A physicist jogs the scanner with a small hand control, on a cord, and this is its body. It's held in one wet hand, hangs on the frame between uses, and will be dropped. We make 100 a year.

It holds a board of 48 × 84 × 1.6 with M3 holes at ±17 and ±37 from the board's centre. On the board stand six keys at ±11 across and 0 and ±20 along. Each has a body 12 square and 4 high, and then a 10 mm round cap up to 14 above the board. The board's connectors have pins that need room on the key side, along its middle. Above the keys goes a stop button with a 16 mm threaded neck, 18 deep behind the front, and a 19 mm nut. The cord enters at the bottom through an M8 gland with 10 mm of thread. A flat plate closes the back.

At 100 a year a mould would not pay, so the case is milled from 6061 plate and painted. It is 58 × 147 × 29, narrow enough for one hand, with 6 mm corners and a bevelled front edge. It weighs about 250 g.

Side walls and front are 4 thick. The ends are 8, which gives the gland its thread and the back plate's four M3 screws their metal.

The inside is cut in steps. A wide pocket, 14.6 deep from the back, takes the board. Deeper pockets behind it make room for the keys, the connectors' pins and the stop button's nut. What is left between them forms four seats at the board's corners, with M3 threads, so no spacers are needed.

The keys then end 0.4 below the front, in 10.5 mm holes. The stop button sits 62 above the keys' centre in a 16.2 mm hole.

Each key has an open ring of 0.25 mm round its cap, right above the board, and water from a wet hand that gets in there can bridge a key and start a drive. So a 0.5 mm silicone sheet of 46 × 64 covers the six keys, glued to the front round its edge with silicone, and a fingertip presses them through it. That is why the case is 29 deep: at 26 the keys would stand 2.6 out, and the sheet couldn't lie flat.

The back plate, the screws of its hook, the gland's thread and the stop button's collar are set in neutral-cure silicone sealant; the acetic kind would corrode the board. Water must not pass along the stop button's plunger either, so a button sealed to IP65 is asked of the electrical designer.

CAD program (CadQuery, mm):

```python
"""Pendant case."""

import cadquery as cq

board_t = 1.6
pendant_size = (58, 147, 29)  # the keys end 0.4 below the front, under a glued silicone sheet
pendant_wall = 4
pendant_holes = [(x, y) for x in (-22, 22) for y in (-69, 69)]
key_board, key_board_y, key_board_z, stop_y = (48, 84), -14, 13, 48
keys, key_board_holes = [(x, y) for x in (-11, 11) for y in (-20, 0, 20)], [(x, y) for x in (-17, 17) for y in (-37, 37)]
stop_hole = 16.2  # panel hole to IEC 60947-5-1
PITCH = {2.5: 0.45, 3: 0.5, 4: 0.7, 5: 0.8, 6: 1, 8: 1.25}


def block(width, length, height, r, y=0):
    """A block standing on z = 0, with upright corners of radius r."""
    return (
        cq.Workplane("XY")
        .box(width, length, height, centered=(True, True, False))
        .edges("|Z")
        .fillet(r)
        .translate((0, y, 0))
    )


def tapped(body, size, points, origin, depth):
    """Blind threads up from origin, drilled three pitches deeper."""
    plane = cq.Workplane("XY", origin=origin)
    body = body.copyWorkplane(plane).pushPoints(points).circle(size / 2).cutBlind(depth)
    drill = size - PITCH[size]
    return body.copyWorkplane(plane).pushPoints(points).circle(drill / 2).cutBlind(depth + 3 * PITCH[size])


w, h, t = pendant_size
inside, deep = w - 2 * pendant_wall, t - pendant_wall

part = (
    block(w, h, t, 6)
    .faces(">Z")
    .edges()
    .chamfer(1.5)
    .cut(block(inside, h - 16, key_board_z + board_t, 5))
    .cut(block(inside, 64, deep, 5, key_board_y))
    .cut(block(22, key_board[1], deep, 5, key_board_y))  # room for the connectors' pins
    .cut(block(inside, 32, deep, 5, stop_y))
)

part = (
    part.copyWorkplane(cq.Workplane("XY", origin=(0, key_board_y, t)))
    .pushPoints(keys)
    .circle(10.5 / 2)
    .cutBlind(-pendant_wall)
    .copyWorkplane(cq.Workplane("XY", origin=(0, stop_y, t)))
    .circle(stop_hole / 2)
    .cutBlind(-pendant_wall)
    .copyWorkplane(cq.Workplane("XZ", origin=(0, -h / 2, 7.5)))
    .circle(8 / 2)
    .cutBlind(-8)
)

part = tapped(part, 3, key_board_holes, (0, key_board_y, key_board_z + board_t), 5.5)
part = tapped(part, 3, pendant_holes, (0, 0, 0), 5.5)

result = part
```
